A robot's whole leg hangs from this part: it joins the upright yaw shaft above to two tabs below, which hold the leg's roll axis.

Datum: the yaw axis, with y along the roll axis, which lies 52 mm below the tabs' top faces. The tabs are 60 mm wide and 6.35 mm thick, centred at y = ±69.8; each has two M4 threads at x = ±20 and two 3 mm dowels at x = ±12.5 in its top face. The shaft's flange is 48 mm across, with four M4 threads on a 22 x 35 mm rectangle, the longer side along y, and two 3 mm dowels at y = ±20. A gear's hanger, 49 mm wide and 6.35 mm thick, comes up from below at y = 7.2, with four M4 threads at x = ±6.5 and ±20.5 and two 3 mm dowels at x = ±13.5 in its top face.

The part turns 45° each way, inside a trunk whose front plate is 84 mm from the yaw axis. The top of the leg's block sweeps a 35 mm radius about the roll axis.

In a kick one tab pulls down and the other pushes up with 1.0 kN each, and one also takes 200 N along the roll axis. Four a year.

The kick bends the part between shaft and tabs. At the shaft's screws that is 1.0 kN x 52 mm + 200 N x 55 mm, about 63 Nm. A plain 6.35 mm plate, windowed for weight, would reach about 250 MPa beside its windows, over 6061's yield of 240.

So I mill a channel from thick 6061: two ribs, 5 x 12 mm, along the lower edges. At the shaft's screws the stress is then about 80 MPa. The ribs end 40 mm above the roll axis, 12 mm clear of the leg's block, and they stop at y = ±64 to leave room for the tabs.

The plate is 60 x 150 mm with 5 mm corners. Turning, those corners reach 79.3 mm and pass the trunk's plate with 4.7 mm to spare.

Every neighbour is placed by dowels, and all dowel holes are reamed in one grip, so that both tabs and the gear share one axis. The hanger's screw heads are sunk, because the shaft's flange lies over them.

CAD program (CadQuery, mm):

```python
"""Yoke bridge. A channel: its ribs carry a kick's moment from the tabs to the yaw shaft, and the roll gears' tooth force from the hanger to the tabs.
Its dowel holes put wheel and bushes on one axis.
Origin on the yaw axis; z = 0 is the plate's underside, which lies on the tabs' top faces, 52 mm above the roll axis."""

import cadquery as cq

PLATE_6 = 6.35
DOWEL_FIT = 0.02
CLEARANCE = {2: 2.4, 2.5: 2.9, 3: 3.4, 4: 4.5, 5: 5.5}
COUNTERBORE = {2.5: (5.5, 1.6), 4: (8, 2.4)}  # for ISO 7380 heads
DOWEL_D = 3

LARGE_THICK, LARGE_HORN_H = 40, 6
BOSS_GAP = 0.5
END_BOSS = 4.5
HUB_T = 4
WHEEL_W = 8
HUB_GAP = 10.5
ROLL_SERVO_Y = HUB_GAP / 2 + HUB_T + LARGE_HORN_H
BLOCK_END_Y = ROLL_SERVO_Y + LARGE_THICK
BLOCK_L = 2 * (BLOCK_END_Y + PLATE_6)
TAB_W = 60
TAB_SCREW_X = 20
TAB_DOWEL_X = 12.5
TAB_Y = BLOCK_L / 2 + END_BOSS + BOSS_GAP  # inner face
HANGER_SCREW_X = (6.5, 20.5)
HANGER_DOWEL_X = 13.5
BRIDGE_L, BRIDGE_WINDOW, BRIDGE_WINDOW_Y, SHAFT_SCREWS, SHAFT_DOWEL_Y = 150, (36, 28), 48, (22, 35), 20
RIB, RIB_H = (5, 128), 12  # under both edges of the bridge
SIDES = (-1, 1)


def corners(w, h):
    return [(i * w / 2, j * h / 2) for j in SIDES for i in SIDES]


def both_sides(xs, y):
    return [(side * x, y) for x in xs for side in SIDES]


TAB_SCREW_AT, TAB_DOWEL_AT = (corners(2 * x, 2 * TAB_Y + PLATE_6) for x in (TAB_SCREW_X, TAB_DOWEL_X))
HANGER_Y, SHAFT_DOWEL_AT = (WHEEL_W + PLATE_6) / 2, [(0, end * SHAFT_DOWEL_Y) for end in SIDES]
RIB_AT = both_sides([(TAB_W - RIB[0]) / 2], 0)

plate = cq.Workplane("XY").rect(TAB_W, BRIDGE_L).extrude(PLATE_6).edges("|Z").fillet(5)
windows = (
    cq.Workplane("XY")
    .pushPoints([(0, end * BRIDGE_WINDOW_Y) for end in SIDES])
    .rect(*BRIDGE_WINDOW)
    .extrude(PLATE_6)
    .edges("|Z")
    .fillet(8)
)
ribs = cq.Workplane("XY").pushPoints(RIB_AT).rect(*RIB).extrude(-RIB_H)

result = (
    plate.cut(windows)
    .union(ribs)
    .faces(">Z")
    .workplane(origin=(0, 0, PLATE_6))
    # tab and shaft screws
    .pushPoints(TAB_SCREW_AT + corners(*SHAFT_SCREWS))
    .hole(CLEARANCE[4])
    # hanger screws
    .pushPoints(both_sides(HANGER_SCREW_X, HANGER_Y))
    .cboreHole(CLEARANCE[4], *COUNTERBORE[4])
    # dowels
    .pushPoints(TAB_DOWEL_AT + both_sides([HANGER_DOWEL_X], HANGER_Y) + SHAFT_DOWEL_AT)
    .hole(DOWEL_D + DOWEL_FIT)
)
```
